The right front corner of a machine's cabinet also carries its controls and a swivelling console. Measure inward from the right side (u), up from the lower edge (v), back from the front (w); mm.

- Height: up to 839, under the roof's edge. A door closes beside it at u 115
- Frame: M5 from the right side at w 97, v 64, 424 and 774; M5 from the front at u 124, v 112.5, on a rail at w 80
- Six 22 mm buttons: u 65, v 383 to 641, pitch 51.5
- Main switch: shaft at (65, 748), four M4 on a 48 square
- Console: M6 at u 64 and 80, v 14, and at u 72, v 257 and 289; cable grommet 50 at (72, 66)
- A stiff plate backs the console's screws
- Console load: 107 N m
- Above v 201 a gas spring moves behind the door's edge
- The door shuts against a rubber buffer, 12 across, glued on at u 122, v 162, w 78.5
- Earth connection
- 300 a year

It is a tall cover with many holes, so I laser-cut it from 1.5 mm DC01 and fold it. The front is 113 mm wide, which leaves 2 mm to the door. The outer corner is bent to R16, and a leg runs back along the side to the frame's screws.

On the inner side the sheet returns 78 mm and ends in a 20 mm lip against the rail, which also carries the door's buffer. Above v 201 the lip is cut away, because the gas spring needs that space.

The console pulls and pushes with 107/0.259 = about 410 N at its two fixings. Thin sheet would dish under that alone. At the upper fixing the backing plate spreads the pull to the folds on both sides, which is why the front stays one flat face between them.

By itself the plate can't do the same for the push at the lower fixing, because it lies behind the sheet. If only the console's screws held it, the 41 mm of sheet below the grommet's hole, 94 mm from fold to fold, would bend with 410 × 0.094/8 = 4.8 N m, which is about 300 MPa, and DC01 yields at 280 at the most. So the front has two more holes of 5.5 mm, at u 26 and 102, v 14, for M5 screws into threads in the plate; these hold the plate to the sheet beside the folds. The inner screw takes the larger share, 410 × 46/76 = 250 N, 8 mm from its fold. The sheet is clamped between its head and the plate, so it bends there with 250 × 0.008/2 = 1 N m, which is about 100 MPa over 25 mm of sheet. I ask the plate's designer for the two threads, M5 right through, at the same places.

Button holes are 22.3 mm. A 5 mm hole in the inner side takes an earth stud, and its seat is masked before powder coating.

CAD program (CadQuery, mm):

```python
"""Control post."""

import cadquery as cq

SIDES = (-1, 1)


def pair(u, v=0):
    return [(-u, v), (u, v)]


def four(u, v, about=(0, 0)):
    return [(about[0] + a * u, about[1] + b * v) for a in SIDES for b in SIDES]


def row(count, pitch, about=0):
    return [about + (k - (count - 1) / 2) * pitch for k in range(count)]


SKIN = 1.52
CLEAR = {3: 3.4, 4: 4.5, 5: 5.5, 6: 6.6, 8: 9, 10: 11}
EARTH_HOLE = 5
BUTTON_HOLE = 22.3
WIDTH = 900
DEPTH = 1300
HEIGHT = 1675
SEAM = 815
SILL = 950
EDGE_R, GAP = 16, 2
ROOF_LIP = 20
DOOR_W = 670
FACE_Y = DEPTH / 2
POST_X = DOOR_W / 2 + GAP  # inner edge of the corner posts
POST_LIP, LIP_SCREW_X = 20, 326
HOOD_Z = (SEAM + GAP / 2, HEIGHT - ROOF_LIP - 0.5)
POST_EARTH = (-610, 860)
WINDOW_Z = (1017, 1622)
MAIN_AT = (385, 1564)
MAIN_HOLES = 48
STRIP_AT = (385, 1328)
BUTTON_Z = row(6, 51.5, STRIP_AT[1])
ROD_AT = (378, -690)
ROD_Z = (816, 1121)
LOWER_BRACKET_H = 28
GROMMET_Z = 882
GROMMET_HOLE = 50
ARM_Z = 1025
ARM_H = 30
ARM_TOP = ARM_Z + ARM_H
BUSH_FLANGE = (30, 1.5)
WAVE_GAP = 0.7
UPPER_BRACKET_Z = ARM_TOP + BUSH_FLANGE[1] + WAVE_GAP
TUBE = 60
LIGHT_TUBE = 40
FRAME_Y = 570
SILL_RAIL_Z = SILL - SKIN - LIGHT_TUBE / 2
HOOD_SCREW_Z = (880, 1240, 1590)
SKIN_SCREW_Y = 13


def lower(points, by, across=0):
    return [(u - across, v - by) for u, v in points]


def middle(between):
    return sum(between) / 2


def size_of(between):
    return between[1] - between[0]


def corner_post(heights, screw_z, lip_z):
    """The folded post at a front corner, as a feature: x = 0 is the middle of the machine, so u = 450 - x; y = 0 is the post's front, z = 0 its lower edge."""
    lip, leg = FACE_Y - FRAME_Y, FACE_Y - FRAME_Y + TUBE / 2 - 0.5
    edge, bend = WIDTH / 2, 2 * SKIN  # bend is the outside radius of the small folds
    body = (
        cq.Workplane("XY")
        .moveTo(POST_X - POST_LIP, lip - SKIN)
        .lineTo(POST_X + SKIN - bend, lip - SKIN)
        .tangentArcPoint((POST_X, lip - bend), relative=False)
        .lineTo(POST_X, bend)
        .tangentArcPoint((POST_X + bend, 0), relative=False)
        .lineTo(edge - EDGE_R, 0)
        .tangentArcPoint((edge, EDGE_R), relative=False)
        .lineTo(edge, leg)
        .lineTo(edge - SKIN, leg)
        .lineTo(edge - SKIN, EDGE_R)
        .tangentArcPoint((edge - EDGE_R, SKIN), relative=False)
        .lineTo(POST_X + bend, SKIN)
        .tangentArcPoint((POST_X + SKIN, bend), relative=False)
        .lineTo(POST_X + SKIN, lip - bend)
        .tangentArcPoint((POST_X + SKIN - bend, lip), relative=False)
        .lineTo(POST_X - POST_LIP, lip)
        .close()
        .extrude(size_of(heights))
    )
    skin_screws = (
        cq.Workplane("YZ", origin=(edge, 0, 0))
        .pushPoints([(lip + TUBE / 2 - SKIN_SCREW_Y, z - heights[0]) for z in screw_z])
        .circle(CLEAR[6] / 2)
        .extrude(-SKIN)
    )
    lip_screws = (
        cq.Workplane("XZ", origin=(0, lip - SKIN, 0))
        .pushPoints([(LIP_SCREW_X, z - heights[0]) for z in lip_z])
        .circle(CLEAR[6] / 2)
        .extrude(-SKIN)
    )
    return body.cut(skin_screws).cut(lip_screws)


def pierce(points, d, heights):
    return cq.Workplane("XZ").pushPoints(lower(points, heights[0])).circle(d / 2).extrude(-SKIN)


def end_lip(heights, z):
    lip = FACE_Y - FRAME_Y
    return (
        cq.Workplane("XY")
        .box(POST_X + SKIN, 4 * SKIN, heights[1] - z, centered=False)
        .translate((0, lip - 4 * SKIN, z - heights[0]))
    )


def window_post():
    """Its lip ends above the door's buffer, and leaves the way free for the gas spring."""
    return corner_post(HOOD_Z, HOOD_SCREW_Z, (SILL_RAIL_Z,)).cut(end_lip(HOOD_Z, WINDOW_Z[0]))


ROD_BRACKETS = [(ROD_Z[0], ROD_Z[0] + LOWER_BRACKET_H), (UPPER_BRACKET_Z, ROD_Z[1])]
ROD_BRACKET_SCREWS = [pair(8), [(0, -16), (0, 16)]]
ROD_SCREWS = [(ROD_AT[0] + u, middle(z) + v) for z, screws in zip(ROD_BRACKETS, ROD_BRACKET_SCREWS) for u, v in screws]
PLATE_SCREWS = [(WIDTH / 2 - u, middle(ROD_BRACKETS[0])) for u in (26, 102)]  # M5, they hold the backing plate to the front beside the folds

earth_hole = (
    cq.Workplane("YZ", origin=(POST_X, 0, 0))
    .pushPoints(lower([POST_EARTH], HOOD_Z[0], -FACE_Y))
    .circle(EARTH_HOLE / 2)
    .extrude(SKIN)
)

post = (
    window_post()
    .cut(pierce([(STRIP_AT[0], z) for z in BUTTON_Z] + [MAIN_AT], BUTTON_HOLE, HOOD_Z))
    .cut(pierce(four(MAIN_HOLES / 2, MAIN_HOLES / 2, MAIN_AT), CLEAR[4], HOOD_Z))
    .cut(pierce([(ROD_AT[0], GROMMET_Z)], GROMMET_HOLE, HOOD_Z))
    .cut(pierce(ROD_SCREWS, CLEAR[6], HOOD_Z))
    .cut(pierce(PLATE_SCREWS, CLEAR[5], HOOD_Z))
    .cut(earth_hole)
)

result = post
```
